To wind 56 turns of 0.8 mm enamelled wire on a motor's steel tooth, both ends of the tooth need an insulating former: two a tooth, 24 a motor, 288,000 a year. With the steel's end face and the shaft's axis as datum, the tooth is 5.6 mm wide from 21.7 to 33.5 mm out and spreads inward to a shoe 8.8 mm wide at 20.6 mm, with 1.6 mm holes at 36 mm, 5.5 mm either side, at one end two bumps 2 mm across and 0.25 mm high at 24.5 and 30.5 mm, and 0.18 mm paper liners that stand 2.2 mm proud along its flanks. A ring lies on the former between radii of 36.2 and 38.6 mm and sends a 2 mm peg through it at 37.2 mm; at the other end two 0.8 mm square terminal pins stand at 34.7 mm, 7.5° either side, to be wrapped and dip-soldered; the bore around is 78 mm at the bumps' end and 80 mm at the pins', and the winding runs at about 145 °C.

PPS with 40% glass takes 145 °C and a short solder dip, and at 288,000 a year it is moulded. A 3 mm saddle with R0.8 edges, one wire diameter, carries the turns over the steel's sharp end. Walls 7 mm high inside and 9.5 mm outside keep the layers from spilling.

Two hexagonal pegs, 1.68 mm over their corners, press into the 1.6 mm holes; only the corners crush, so the force stays low. They are 2.5 mm long. Rebates 2.3 mm high let the paper liners lap the plastic, which lengthens the path from wire to steel.

Each terminal pin sits in a boss with a 1.05 mm hole, 4 mm deep, where its 1.13 mm diagonal bites. Above the bosses the wall is cut away so that the wire can be wrapped. The 2 mm foot is slotted for the ring's peg, and pits underneath clear the steel's bumps.

The part in FreeCAD (millimetres):

```python
"""Tooth cap. Stands on the stack's end at z = 0: a saddle for the coil between two walls."""

import math
import FreeCAD as App
import Part
from FreeCAD import Vector

DRAFT = 1  # degrees, on the moulded walls
BORE_D = 80  # the housing's bore, for the stator and the bearing plate
STATOR_BORE_R = 19.3
TOOTH_W = 5.6
YOKE_X, SHOE_X = 33.5, 21.7  # the slot's floor and roof
SHOE_W, SHOE_TIP_X = 8.8, 20.6
PEG_R = 37.2
PEG_D = 2
PIN_X, PIN_Y, PIN_D, PIN_L = 36, 5.5, 1.6, 2.5  # for the tooth caps
PEG_PRESS = 0.08  # over the corners of the hexagonal pegs, which crush
LOCK_X, LOCK_D, LOCK_H = (24.5, 30.5), 2, 0.25  # stamped interlocks
CAP_REBATE = 2.3
CAP_T, CAP_R, CAP_FOOT_T = 3, 0.8, 2  # the saddle, its corners, and the foot
CAP_WALL = 1.2
CAP_IN_H, CAP_OUT_H = 7, 9.5
CAP_OUT_W, CAP_SLOT_W = 16.4, 3.6
CAP_BOSS_D, CAP_BOSS_H = 2.8, 6  # for the terminal pins
CAP_FOOT_R = 38.6
COIL_INSET = 0.5  # from the slot's roof and floor to the caps' walls
TAIL_R, TAIL_ANGLE = 34.7, 7.5  # the coil's two terminal pins
TAIL_IN = 4
TAIL_SEAT_D = 1.05


def polar(r, degrees):
    return r * math.cos(math.radians(degrees)), r * math.sin(math.radians(degrees))


def slope(degrees):
    return math.tan(math.radians(degrees))


TAILS = [polar(TAIL_R, side * TAIL_ANGLE) for side in (-1, 1)]

COIL_IN_X, COIL_OUT_X = SHOE_X + COIL_INSET, YOKE_X - COIL_INSET


def drafted_box(length, width, height, taper, centre):
    """A box on the centre of its base, its four sides leaning in by the taper."""
    x, y = length / 2, width / 2
    inset = height * slope(taper)
    box = Part.makeWedge(-x, 0, -y, -y + inset, -x + inset, x, height, y, y - inset, x - inset)
    box.rotate(Vector(0, 0, 0), Vector(1, 0, 0), 90)
    box.translate(centre)
    return box


def liner_room():
    """The two half slots beside a tooth, as high as the cap's rebate."""
    inside = STATOR_BORE_R - 1
    points = [
        (inside, CAP_OUT_W),
        (inside, SHOE_W / 2),
        (SHOE_TIP_X, SHOE_W / 2),
        (SHOE_X, TOOTH_W / 2),
        (YOKE_X, TOOTH_W / 2),
        (YOKE_X, CAP_OUT_W),
    ]
    outline = Part.makePolygon([Vector(x, y, 0) for x, y in points + points[:1]])
    room = Part.Face(outline).extrude(Vector(0, 0, CAP_REBATE))
    return [room, room.mirror(Vector(0, 0, 0), Vector(0, 1, 0))]


saddle = Part.makeBox(COIL_OUT_X - COIL_IN_X + 1, TOOTH_W, CAP_T, Vector(COIL_IN_X - 0.5, -TOOTH_W / 2, 0))
corners = [
    e for e in saddle.Edges
    if e.CenterOfMass.z > CAP_T - 0.01 and abs(e.CenterOfMass.y) > TOOTH_W / 2 - 0.01
]
saddle = saddle.makeFillet(CAP_R, corners)

foot = Part.makeCylinder(CAP_FOOT_R, CAP_FOOT_T)
foot = foot.common(Part.makeBox(BORE_D, CAP_OUT_W, CAP_FOOT_T, Vector(COIL_OUT_X + 0.5, -CAP_OUT_W / 2, 0)))
slot_r = (PEG_D + 0.4) / 2
slot_end = PEG_R + 2 * PEG_D
slot_arc = Part.Arc(Vector(PEG_R, slot_r, 0), Vector(PEG_R - slot_r, 0, 0), Vector(PEG_R, -slot_r, 0)).toShape()
slot_sides = Part.makePolygon([
    Vector(PEG_R, -slot_r, 0),
    Vector(slot_end, -slot_r, 0),
    Vector(slot_end, slot_r, 0),
    Vector(PEG_R, slot_r, 0),
])
peg_slot = Part.Face(Part.Wire([slot_arc] + slot_sides.Edges))
foot = foot.cut(peg_slot.extrude(Vector(0, 0, CAP_FOOT_T)))  # the ring's peg passes

inner_wall = drafted_box(
    CAP_WALL + 0.2, SHOE_W + 1, CAP_IN_H, DRAFT, Vector(COIL_IN_X - (CAP_WALL + 0.2) / 2, 0, 0)
)
outer_wall = drafted_box(
    CAP_WALL + 0.4, CAP_OUT_W + 0.2, CAP_OUT_H, DRAFT, Vector(COIL_OUT_X + (CAP_WALL + 0.4) / 2, 0, 0)
)

bosses = []
for x, y in TAILS:
    boss = Part.makeCone(
        CAP_BOSS_D / 2, CAP_BOSS_D / 2 - CAP_BOSS_H * slope(DRAFT / 2), CAP_BOSS_H, Vector(x, y, 0)
    )
    boss.rotate(Vector(x, y, 0), Vector(0, 0, 1), 120)  # the seam lies inside the wall
    bosses.append(boss)

cap = saddle.multiFuse([foot, inner_wall, outer_wall] + bosses).removeSplitter()

# room to wrap the wire's ends round their pins
cap = cap.cut([
    drafted_box(4 * CAP_WALL, CAP_SLOT_W, CAP_OUT_H, -2 * DRAFT, Vector(x, y, CAP_BOSS_H)) for x, y in TAILS
]).removeSplitter()
cap = cap.cut([
    Part.makeCylinder(TAIL_SEAT_D / 2, TAIL_IN, Vector(x, y, CAP_BOSS_H - TAIL_IN)) for x, y in TAILS
])
cap = cap.cut(liner_room()).removeSplitter()

pins = []
for pin_y in (PIN_Y, -PIN_Y):
    hexagon = [polar((PIN_D + PEG_PRESS) / 2, 60 * k) for k in range(6)]
    outline = Part.makePolygon([Vector(PIN_X + x, pin_y + y, 0) for x, y in hexagon + hexagon[:1]])
    pins.append(Part.Face(outline).extrude(Vector(0, 0, -PIN_L)))
cap = cap.multiFuse(pins).removeSplitter()
cap = cap.makeChamfer(0.3, [e for e in cap.Edges if e.CenterOfMass.z < -PIN_L + 0.01])

# room for the last interlocks
cap = cap.cut([Part.makeCylinder(LOCK_D / 2 + 0.2, LOCK_H + 0.1, Vector(x, 0, 0)) for x in LOCK_X])

result = cap
Part.show(result)
```
